This lever turns the radius change of a cam groove into a 60 mm stroke of a shaft.

- Datum: pivot axis; across/up in mm, depth forward from the gearbox plate.
- Pivot: hardened 25 mm pin with a 40 mm flange ending at depth 4. At its front end a 25 × 35 × 2 washer lies at depth 32 to 34, held by a circlip. Two needle bearings, 25 × 32 × 12.
- Cam: axis (45,-106), face at depth 38. Its groove is 22 mm wide and 15 deep, with a centre line between radii 51.4 and 75.8. Each change of radius takes 55° of the cam's turn and follows a modified sine.
- Between cam and plate: the cam's shaft, 46 mm thick, and two gears 95 mm across. One is on the cam's axis with its front at depth 20.5, the other on the axis (-33,-61) with its front at depth 21.
- Shaft: level, 256 below the pivot, depth 68. Its collar, 60 mm across, has a 22 mm wide ring groove that travels from -56 to +4 across.
- Followers for both grooves: roller 22 × 12, plain stud 12 × 13.
- Load: 1,400 N along the shaft, either way.
- Oil splash from the cam's rim; 150 a year.

The lever's ratio has to turn 24.4 mm of groove into 60 mm of stroke, about 2.46. I put the tip at 256.5 mm and the cam follower at (-8,-104), which is 104.3 mm from the pivot.

At 1,400 N the follower carries 3.4 kN where the groove keeps its radius, and up to 4.5 kN in mid-stroke, where the groove runs aslant. The arm is 14 mm thick, and beside the stud hole the stress is about 85 MPa, in mid-stroke about 100, comfortable for C45 without hardening. It is milled from plate with all three bores in one set-up, because their spacing sets the stroke.

The arm's face runs 1 mm clear of cam and collar, its back 2 mm clear of the gears. Toward the plate a 40 mm hub makes the pivot 32.9 mm long, enough for both needle bearings side by side. A recess at the front takes washer and circlip, and the hub has 0.1 mm of play at each end.

A 3 mm hole lets splashed oil in between the bearings. An M5 set screw locks each follower's stud.

CAD program (build123d, mm):

```python
"""Rocker, hanging plumb from its pivot axis: x across, y up, z from the arm's front face (depth 37) back toward the plate.

CAM_X, ROCKER_X and WASHER_X are depths with a minus sign.
"""

from math import acos, atan2, cos, degrees, hypot, radians, sin
from build123d import *

def polar(r, angle, at=(0, 0)):
    return (at[0] + r * cos(radians(angle)), at[1] + r * sin(radians(angle)))


CAM_X = -68
N7 = 0.03
NEEDLE, THRUST = (25, 32, 12), (25, 35, 2)  # HK 2512, washer DIN 988
STUD_D = 12
CAM_W = 60
ROCKER_X, ROCKER_T, ROCKER_L, FOLLOWER = CAM_X + CAM_W / 2 + 1, 14, 256.5, (-8, -104)
ROCKER_EYES = [((0, 0), 21), (FOLLOWER, 17), ((0, -ROCKER_L), 14)]
ROCKER_SCREWS = [Plane((*p, ROCKER_T / 2), z_dir=way) for p, way in ((FOLLOWER, (-1, 0, 0)), ((0, -ROCKER_L), (0, -1, 0)))]  # from the studs outward
PIN_FLANGE_T = 4
WASHER_X = ROCKER_X + 3
END_PLAY = 0.1
ROCKER_HUB_D, ROCKER_HUB = 40, -PIN_FLANGE_T - END_PLAY - ROCKER_X
CLIP_ROOM_D, CLIP_ROOM = 36, WASHER_X + THRUST[2] + END_PLAY - ROCKER_X
OIL_HOLE_D = 3
OIL_HOLE_Z = 19


def rocker_flanks():
    """The straight flanks from eye to eye, counter-clockwise."""
    flanks = []
    for (a, ra), (b, rb) in zip(ROCKER_EYES, ROCKER_EYES[1:] + ROCKER_EYES[:1]):
        angle = degrees(atan2(b[1] - a[1], b[0] - a[0]) - acos((ra - rb) / hypot(b[0] - a[0], b[1] - a[1])))
        flanks.append((polar(ra, angle, a), polar(rb, angle, b)))
    return flanks


with BuildPart() as rocker:
    with BuildSketch():
        with BuildLine():
            flanks = [Line(*ends) for ends in rocker_flanks()]
            for flank, following in zip(flanks, flanks[1:] + flanks[:1]):
                TangentArc(flank @ 1, following @ 0, tangent=flank % 1)
        make_face()
    extrude(amount=ROCKER_T)
    Cylinder(ROCKER_HUB_D / 2, ROCKER_HUB, align=(Align.CENTER, Align.CENTER, Align.MIN))
    with Locations(Plane((0, 0, 0), z_dir=(0, 0, -1))):
        CounterBoreHole((NEEDLE[1] - N7) / 2, CLIP_ROOM_D / 2, CLIP_ROOM)
    with Locations(Plane((0, ROCKER_HUB_D / 2, OIL_HOLE_Z), z_dir=(0, 1, 0))):
        Hole(OIL_HOLE_D / 2, ROCKER_HUB_D / 4)
    with Locations(FOLLOWER, (0, -ROCKER_L)):
        Hole(STUD_D / 2)
    with Locations(ROCKER_SCREWS):
        Cylinder(2.5, ROCKER_HUB_D / 2, align=(Align.CENTER, Align.CENTER, Align.MIN), mode=Mode.SUBTRACT)

result = rocker.part
```
